For the lift of a robot arm, a motor of 0.7 kg hangs shaft up under a plate, and the plate stands on four posts. Datum: motor axis at its mounting face, x along the belt.

Motor: 40 mm square, pilot 30 by 2.5, two M4 on 46 at 45° and 225°. Its M4 × 10 screws come from below, through the motor's 5 mm flange.
Posts: M5 threads at (−1, ±37) and (13, ±37), tops level with the motor's face.
A pulley 49 mm across turns above, from 5.5 mm up.

The belt pulls 42 N at peak and is tensioned by shifting the motor 2 mm either way. Other screws, with 9 mm washers, lie far below at (−17, ±36), and a long key must reach them past the plate. The cover's walls are at y ±49. Yearly need: 400.

Loads are small, so room for the pulley and the key sets the shape. The plate is laser cut from 4 mm S235, drilled and tapped for the motor, and zinc plated.

At 4 mm it stays 1.5 mm below the pulley. The motor's screws thread straight into it: 10 mm less the 5 mm flange fills the plate and stands 1 mm proud, still clear of the pulley. No nut would fit there.

A 44 mm square covers the motor. Wings, 88 across but only 32 wide, reach out to the posts. They start at x −10, so the screws at −17 stay open to a key from above. Slots with 4 mm of travel at the posts tension the belt, with 4.25 mm of metal left round them. The pilot hole is 30.3 mm, so the motor is centred in the plate and both move together.

The part in FreeCAD (millimetres):

```python
"""Lift plate."""

import math
import FreeCAD as App
import Part
from FreeCAD import Vector

CLEAR = {3: 3.4, 4: 4.5, 5: 5.5, 6: 6.6, 8: 9}
PANEL_CORNER = 2
FRAME_40 = dict(side=40, corner=2, flange=5, pilot=30, pilot_h=2.5, circle=46, m=4, holes=2, shaft=8, journal=10, out=25, encoder=18.5)
LIFT_X = -74
PLATE_T, ADJUST = 4, 4                      # the plate's thickness, and the travel of its slots
LIFT_PLATE, LIFT_WINGS, PLATE_CORNER = 44, (32, 88), 5          # a long key reaches the screws far below past it
LIFT_POSTS = [(x, s * 37) for x in (-75, -61) for s in (-1, 1)]


def polar(r, angle, about=(0, 0)):
    return about[0] + r * math.cos(math.radians(angle)), about[1] + r * math.sin(math.radians(angle))


def ring(d, count, start=0, about=(0, 0)):
    return [polar(d / 2, start + 360 * k / count, about) for k in range(count)]


def motor_holes(frame):
    return ring(frame["circle"], frame["holes"], 45)


def slot(x, y, travel, d, depth):
    a, r = travel / 2, d / 2
    wire = Part.Wire([
        Part.LineSegment(Vector(x - a, y - r, 0), Vector(x + a, y - r, 0)).toShape(),
        Part.Arc(Vector(x + a, y - r, 0), Vector(x + a + r, y, 0), Vector(x + a, y + r, 0)).toShape(),
        Part.LineSegment(Vector(x + a, y + r, 0), Vector(x - a, y + r, 0)).toShape(),
        Part.Arc(Vector(x - a, y + r, 0), Vector(x - a - r, y, 0), Vector(x - a, y - r, 0)).toShape(),
    ])
    return Part.Face(wire).extrude(Vector(0, 0, depth))


def upright_edges(shape):
    return [e for e in shape.Edges if abs(e.CenterOfMass.z - PLATE_T / 2) < 1e-3]


half = LIFT_PLATE / 2
wing_x, wing_y = LIFT_WINGS
plate = Part.makeBox(LIFT_PLATE, LIFT_PLATE, PLATE_T, Vector(-half, -half, 0))
wings = Part.makeBox(wing_x, wing_y, PLATE_T, Vector(half - wing_x, -wing_y / 2, 0))
plate = plate.fuse(wings).removeSplitter()

plate = plate.makeFillet(PANEL_CORNER, [e for e in upright_edges(plate) if abs(e.CenterOfMass.x + half) < 1e-3])
plate = plate.makeFillet(PLATE_CORNER, [e for e in upright_edges(plate) if abs(abs(e.CenterOfMass.y) - wing_y / 2) < 1e-3])

cuts = [Part.makeCylinder(FRAME_40["pilot"] / 2 + 0.15, PLATE_T)]
cuts += [slot(x - LIFT_X, y, ADJUST, CLEAR[5], PLATE_T) for x, y in LIFT_POSTS]
cuts += [Part.makeCylinder(4 / 2, PLATE_T, Vector(x, y, 0)) for x, y in motor_holes(FRAME_40)]    # M4
plate = plate.cut(cuts)

result = plate
Part.show(result)
```
